Please design the plate that closes the rear of a robot arm's base and holds everything that plugs in there.

The datum is the window's centre, seen from outside. The window is 196 x 78 in a face 260 wide and 128 high, which reaches 62 above the centre and 66 below it. Six M6 threads surround it, at (±112, ±46) and (-48, ±46).

The plate carries:
- a power socket: flange 140 x 43, body 108 x 33 in a cut-out of 112 x 35, four M4 screws at 130 x 32;
- a signal socket: flange 80 x 43, body 48 x 33 in a cut-out of 52 x 35, four M4 screws at 70 x 32;
- an M12 air coupling and an M6 earth screw;
- behind it, a 66 x 62 circuit board on four standoffs with 4.2 shanks, 58 x 54 apart.

Heavy plugs are pulled off by hand. The hall is splashed. 120 plates a year.

A flat laser-cut plate does the job: every opening is a cut or a drilled hole, and a new socket layout needs no tooling. I use S235, powder coated against splash. The coat insulates, so it is masked off where earth must pass: round the earth hole, 12 mm across on the inner face and 10 mm on the outer, where the screw's head covers it from splash, and 10 mm across under the heads of the six M6 screws that bond the plate to the base.

The thickness is 5. The sockets' M4 screws thread straight into the plate, and 5 gives seven turns; 2 mm sheet would give fewer than three and need loose nuts.

The plate is 244 x 108, inside the base's face. The long power socket lies low at (30, -22), and its flange ends at x = -40, clear of the screw heads at x = -48. The signal socket sits above it at (60, 22), with 1 mm between the flanges. That leaves the upper middle for air at x = 5 and earth at x = -15. The board takes the left end, centred at x = -59, where no socket body reaches behind the plate.

CAD program (CadQuery, mm):

```python
"""Connector plate."""

import cadquery as cq

CLEARANCE = {3: 3.4, 4: 4.5, 5: 5.5, 6: 6.6, 8: 9.0, 10: 11.0, 12: 13.5, 16: 17.5, 20: 22.0}


def grid(length, width):
    return [(u * length / 2, v * width / 2) for u, v in ((1, 1), (-1, 1), (-1, -1), (1, -1))]


PANEL_W = 244
PANEL_H = 108
PANEL_T = 5
PANEL_SPOTS = grid(PANEL_W - 20, PANEL_H - 16) + [(-48, v * (PANEL_H - 16) / 2) for v in (1, -1)]
SOCKETS = ((30, -22), 112, 130), ((60, 22), 52, 70)  # spot, cut, screws
SOCKET_CUT_W = 35
SOCKET_SCREWS_W = 32
AIR_SPOT, AIR_THREAD = (5, 22), 12
PANEL_EARTH_SPOT = (-15, 22)
BOARD_SPOT = (-59, 0)
BOARD_SPOTS = grid(58, 54)
STANDOFF_HOLE = 4.2
PANEL_SOCKET_SPOTS = [(spot[0] + u, spot[1] + v) for spot, cut, screws in SOCKETS for u, v in grid(screws, SOCKET_SCREWS_W)]
PANEL_SOCKET_THREAD = 4
PANEL_STANDOFF_SPOTS = [(BOARD_SPOT[0] + u, BOARD_SPOT[1] + v) for u, v in BOARD_SPOTS]


def rounded_plate(length, width, radius, spot=(0, 0)):
    return cq.Workplane("XY").center(*spot).rect(length, width).extrude(PANEL_T).edges("|Z").fillet(radius)


panel = rounded_plate(PANEL_W, PANEL_H, 6)
for spot, cut, screws in SOCKETS:
    panel = panel.cut(rounded_plate(cut, SOCKET_CUT_W, 2, spot))

# Threads stand at their major diameter.
for spots, diameter in (
    (PANEL_SPOTS + [PANEL_EARTH_SPOT], CLEARANCE[6]),
    (PANEL_SOCKET_SPOTS, PANEL_SOCKET_THREAD),
    ([AIR_SPOT], AIR_THREAD + 0.5),
    (PANEL_STANDOFF_SPOTS, STANDOFF_HOLE),
):
    panel = panel.faces(">Z").workplane(origin=(0, 0, PANEL_T)).pushPoints(spots).hole(diameter)

result = panel
```
